In a prosthetic leg's rotation joint, a sprung pin in the inner rotor drops into a hole in the outer cup and stops the lower leg from turning under 30 N m, which is 1.5 kN at the rotor's rim. Distances are from the rotor's axis along the pin: its 4.5 mm blind bore runs from −2 to the rim at 20; the cup's bore starts at 20.03 and has a 4.5 mm hole; a push stem in that hole rests at 23.1 and presses in to 20.1. A coil spring of 4.2 mm outside diameter and 0.5 mm wire, 16.5 mm long when free, pushes the pin out from the bore's floor. It runs greased but may get wet; 1,000 are made a year.

The pin is sheared at the rotor's rim and slides under spring force, so it must be strong, hard and smooth. I turn it from stainless 420, then harden and grind it.

The body is 4.46 mm across, 0.04 mm under its bore. In shear it sees 1,500 / 15.6 = 96 MPa. It is 11 mm long; locked, with its tip against the stem at 23.1, about 8 mm stays guided in the rotor.

The stem stops at 20.1, so it leaves the tip 0.07 mm inside the cup's hole. The tip's 0.7 mm bevel lets the hole's edge push it in the rest of the way as the leg is turned.

Behind the body, a tail 2.9 mm across runs through the spring, whose inside is 3.2 mm, and keeps it straight. With the pin fully in, the tail ends 0.2 mm from the bore's floor, so it limits the travel before the spring can be crushed.

CAD program (FreeCAD, mm):

```python
"""Lock pin. z runs outward from the rotor's axis; the tail guides the spring and ends the travel"""

import FreeCAD as App
import Part
from FreeCAD import Vector

ROTOR_D = 40
LOCK_D = 4.5
LOCK_BORE_END = -2
LOCK_L = 11
LOCK_TIP = ROTOR_D / 2 - 0.06


def half_section(*points):
    """A turned outline (radius, z), to be revolved about Z."""
    corners = [Vector(radius, 0, z) for radius, z in points]
    return Part.Face(Part.makePolygon(corners + corners[:1]))


r, back, tail = LOCK_D / 2 - 0.02, LOCK_TIP - LOCK_L, LOCK_BORE_END + 0.2
pin = half_section((0, tail), (1.15, tail), (1.45, tail + 0.3), (1.45, back), (r, back), (r, LOCK_TIP - 0.7), (r - 0.7, LOCK_TIP), (0, LOCK_TIP)).revolve(Vector(0, 0, 0), Vector(0, 0, 1), 360)

result = pin
Part.show(result)
```
